A robot's connector box, 210 mm wide outside, needs its right-hand wall, 200 times a year. Measure from the wall's lower front corner: a 4 mm floor lies level with the bottom and from 172.5 mm behind the front bends up and back at 45°, a lid rests at 175 mm height, and a 12 mm cross plate meets the wall from 35.5 to 47.5 mm behind the front. The rear is closed by a removable panel whose inner face starts 123.5 mm behind the front at lid height and slopes down and back at 22.5° from vertical for 170 mm; its M4 screws lie 16, 86 and 156 mm down the slope and 88 mm from the box's middle. A bracket inside has M4 threads 13.5 mm behind the front, at heights of 39, 79, 119 and 159 mm; the wall bears only the pull of cables, in a dusty hall.

The removable panel needs something to screw into, so the wall's sloping rear edge turns inward as a flange. In 4 mm S235 this flange holds the three M4 threads directly, with nearly six turns each, and no loose nuts inside a wired box.

The bend has an inner radius of 4 mm. Beyond it the flange is flat for 18 mm, and the screws sit in the middle of that width. The flange is 169 mm long, 0.5 mm short of the opening at each end, so it just clears the lid and floor. The wall's edge lies 8 mm below the panel there, so a flange 4 mm short at each end would leave two holes of about 8 by 4 to 7 mm that let the hall's dust in. The slits that remain, under 4 mm wide, are welded shut along with the lid and floor, and ground flush under the panel.

The rest is a flat plate, 175 mm high and 175 mm long at the bottom. For welding, the lid rests on its top edge, and floor and cross plate butt against its inner face. Four Ø4.5 holes at the front match the bracket. Laser cutting gives the outline and holes; one bend and three tapped holes finish it before welding.

CAD program (build123d, mm):

```python
"""Right box side. The origin lies outside the part: x points to the front, y to the left and z up,
and the lower front corner of the wall's outer face is at (-141.5, -105, 36)."""

import math
from collections import namedtuple
from functools import cache
from build123d import *

Metric = namedtuple("Metric", "pitch clear sink head height key")
M = {3: Metric(0.5, 3.4, 6.2, 5.5, 3, 2.5), 4: Metric(0.7, 4.5, 8, 7, 4, 3), 5: Metric(0.8, 5.5, 9.5, 8.5, 5, 4),
     6: Metric(1, 6.6, 11, 10, 6, 5), 8: Metric(1.25, 9, 15, 13, 8, 6), 10: Metric(1.5, 11, 18, 16, 10, 8),
     12: Metric(1.75, 13.5, 20, 18, 12, 10), 16: Metric(2, 18, 30, 24, 16, 14)}
X = Vector(1, 0, 0)
Y = Vector(0, 1, 0)


def sin(angle):
    return math.sin(math.radians(angle))


def cos(angle):
    return math.cos(math.radians(angle))


def aim(origin, z, x=None, spin=0):
    """A place whose z points along z."""
    return Location(Plane(origin, x_dir=x or (Y if abs(z.X) > 0.99 else X), z_dir=z)) * Rot(0, 0, spin)


def lift(place, z):
    return place * Pos(0, 0, z)


def spots(place, points):
    return [place * Pos(u, v, 0) for u, v in points]


def side(y):
    """The plane for a side view (x, z) at y."""
    return Plane.XZ.offset(-y)


def outline(*points):
    """A face from corners (u, v) or (u, v, radius)."""
    flat, path = [Vector(p[0], p[1]) for p in points], []
    for k, p in enumerate(points):
        if len(p) < 3 or not p[2]:
            path.append([flat[k]])
            continue
        a, b = (flat[k - 1] - flat[k]).normalized(), (flat[(k + 1) % len(flat)] - flat[k]).normalized()
        half = math.acos(a.dot(b)) / 2
        run = p[2] / math.tan(half)
        path.append([flat[k] + a * run, flat[k] + (a + b).normalized() * (p[2] / math.sin(half) - p[2]), flat[k] + b * run])
    edges = []
    for here, then in zip(path, path[1:] + path[:1]):
        if len(here) == 3:
            edges.append(Edge.make_three_point_arc(*here))
        if (then[0] - here[-1]).length > 1e-6:
            edges.append(Edge.make_line(here[-1], then[0]))
    face = Face(Wire(edges))
    return face if face.normal_at().Z > 0 else -face


def oblong(u0, u1, v0, v1, radius=0):
    return outline((u0, v0, radius), (u1, v0, radius), (u1, v1, radius), (u0, v1, radius))


def slab(face, y0, y1):
    """A side view, drawn out from y0 to y1."""
    return Solid.extrude(side(y0) * face, (0, y1 - y0, 0))


def chamfered(profile):
    """A profile of (r, z) or (r, z, chamfer), with its chamfers drawn out."""
    points = []
    for k, p in enumerate(profile):
        for q in (profile[k - 1], profile[(k + 1) % len(profile)]) if len(p) > 2 and p[2] else ():
            part = p[2] / math.dist(p[:2], q[:2])
            points.append((p[0] + (q[0] - p[0]) * part, p[1] + (q[1] - p[1]) * part))
        if len(p) < 3 or not p[2]:
            points.append(tuple(p[:2]))
    return points


def section(profile):
    """Half the section of a round piece, ready to revolve about z."""
    return Plane.XZ * outline(*chamfered(profile))


def spun(profile):
    return Solid.revolve(section(profile), 360, Axis.Z)


Flat = namedtuple("Flat", "name place length width over")
Seat = namedtuple("Seat", "name place d depth cast over lead", defaults=(0, 0, 0))  # with a lead-in it is a fit, H7
Spigot = namedtuple("Spigot", "name place d depth over")
Drill = namedtuple("Drill", "name places d depth over end", defaults=(0, "through"))  # end: through, flat, point (140 degrees), steep (118), reamed
Tap = namedtuple("Tap", "name places d depth through pitch", defaults=(False, 0))
Dimple = namedtuple("Dimple", "name places d pilot depth")  # a 90 degree countersink on a pilot hole
Channel = namedtuple("Channel", "name place circle width depth")  # for an O-ring in a face
Slot = namedtuple("Slot", "name place length width depth")  # along the place's x


def pitch_of(tap):
    return tap.pitch or M[tap.d].pitch


def slot_outline(slot):
    with BuildSketch() as plan:
        SlotOverall(slot.length, slot.width)
    return plan.face()


def machined(features):
    """The metal that these features take away."""
    for f in features:
        if isinstance(f, Flat):
            cuts = [f.place * Solid.extrude(oblong(-f.length / 2, f.length / 2, -f.width / 2, f.width / 2), (0, 0, f.over + 3))]
        elif isinstance(f, Spigot):
            cuts = [f.place * spun([(f.d / 2, -f.depth), (f.d / 2 + 20, -f.depth), (f.d / 2 + 20, f.over), (f.d / 2, f.over)])]
        elif isinstance(f, Channel):
            cuts = [f.place * Solid.revolve(Plane.XZ * oblong((f.circle - f.width) / 2, (f.circle + f.width) / 2, -f.depth, 0.5), 360, Axis.Z)]
        elif isinstance(f, Slot):
            cuts = [lift(f.place, -f.depth) * Solid.extrude(slot_outline(f), (0, 0, f.depth + 0.5))]
        elif isinstance(f, Dimple):
            r, pilot = f.d / 2, f.pilot / 2
            cuts = [place * spun([(0, -f.depth - 0.6 * pilot), (pilot, -f.depth), (pilot, pilot - r), (r + 0.5, 0.5), (0, 0.5)]) for place in f.places]
        elif isinstance(f, Seat):
            r, inner, top = f.d / 2, (f.cast / 2 - 3) * (f.cast > 200), f.over + 0.5
            mouth = [(r, -f.lead), (r + f.lead, 0), (r + f.lead, top)] if f.lead else [(r, top)]
            cuts = [f.place * spun([(inner, -f.depth), (r, -f.depth), *mouth, (inner, top)])]
        else:
            r = f.d / 2
            if isinstance(f, Tap) and not f.through:
                core, floor = r - pitch_of(f) / 2, -f.depth - 3 * pitch_of(f)
                end = [(0, floor - 0.36 * core), (core, floor), (core, -f.depth), (r, -f.depth)]
            elif isinstance(f, Drill) and f.end == "reamed":
                end = [(0, -f.depth - 1 - 0.36 * r), (r - 0.1, -f.depth - 1), (r - 0.1, -f.depth), (r, -f.depth)]
            elif isinstance(f, Drill) and f.end != "through":
                end = [(0, -f.depth - r * {"flat": 0, "point": 0.36, "steep": 0.6}[f.end]), (r, -f.depth)]
            else:
                end = [(0, -f.depth - 0.5), (r, -f.depth - 0.5)]
            top = (f.over if isinstance(f, Drill) else 0) + 0.5
            tool = spun([*end, (r, top), (0, top)])
            cuts = [place * tool for place in f.places]
        yield cuts


def machine(features):
    for cuts in machined(features):
        add(cuts, mode=Mode.SUBTRACT)


RING_Z = 36


def cheek(sign, y, x=0, z=0):
    """A place on the left (1) or right (-1) side of the box that looks outward."""
    return aim((x, sign * y, z), Y * sign)


BOX_SHEET = 4
BOX_BEND = 4
BOX_HALF = 105
BOX_TOP = 211
BOX_REAR = -314
BOX_FLANGE = 18
BOX_FOLD, FLANGE_GAP = BOX_SHEET + BOX_BEND, 0.5  # the slits at the flange's ends are welded shut against dust
BOX_FRONT = -141.5
BOX_SEAM_SCREWS = [(-155, z) for z in (75, 115, 155, 195)]
PANEL_SLOPE, PANEL_LENGTH = 22.5, 170
PANEL = aim((-265, 0, BOX_TOP), Vector(-cos(PANEL_SLOPE), 0, sin(PANEL_SLOPE)), Vector(-sin(PANEL_SLOPE), 0, -cos(PANEL_SLOPE)))  # x runs down the slope
PANEL_SCREWS = [(s, y) for s in (16, 86, 156) for y in (-88, 88)]


def seam_screws(y):
    return [cheek(s, y, x, z) for s in (-1, 1) for x, z in BOX_SEAM_SCREWS]


SIDE_TAPS = {s: [Tap("Panel screws", [p for p in spots(PANEL, PANEL_SCREWS) if p.position.Y * s > 0], 4, BOX_SHEET, True)] for s in (1, -1)}


def fold(sheet, radius, angle, leg):
    """Section of a bend and its leg: it leaves the origin along x and turns toward y, where its inner face lies."""
    def at(r, a, run=0):
        return r * sin(a) + run * cos(a), sheet + radius - r * cos(a) + run * sin(a)
    big = radius + sheet
    with BuildSketch() as bend:
        with BuildLine():
            ThreePointArc(at(big, 0), at(big, angle / 2), at(big, angle))
            Polyline(at(big, angle), at(big, angle, leg), at(radius, angle, leg), at(radius, angle))
            ThreePointArc(at(radius, angle), at(radius, angle / 2), at(radius, 0))
            Line(at(radius, 0), at(big, 0))
        make_face()
    return bend.face()


def box_side():
    """The flat of one side, (x, z)."""
    top, foot = [(lift(PANEL, -BOX_FOLD) * Pos(s, 0)).position for s in (-BOX_FOLD * math.tan(math.radians(PANEL_SLOPE)), PANEL_LENGTH + 6.5)]
    return [(BOX_FRONT, RING_Z), (BOX_FRONT, BOX_TOP), (top.X, BOX_TOP), (foot.X, foot.Z), (BOX_REAR - 2.5, RING_Z)]


@cache
def make_left_box_side():
    with BuildPart() as wall:
        add(slab(outline(*box_side()), BOX_HALF - BOX_SHEET, BOX_HALF))
        start = (lift(PANEL, -BOX_FOLD) * Pos(FLANGE_GAP, 0)).position + Y * BOX_HALF
        down, out = Plane(PANEL).x_dir, Plane(PANEL).z_dir
        extrude(Plane(start, x_dir=out, z_dir=out.cross(-Y)) * fold(BOX_SHEET, BOX_BEND, 90, BOX_FLANGE), PANEL_LENGTH - 2 * FLANGE_GAP, dir=down)
        machine([Drill("Seam", seam_screws(BOX_HALF), M[4].clear, BOX_SHEET), *SIDE_TAPS[1]])
    return wall.part


@cache
def make_right_box_side():
    with BuildPart() as wall:
        add(make_left_box_side().mirror(Plane.XZ))
    return wall.part


result = make_right_box_side()
```
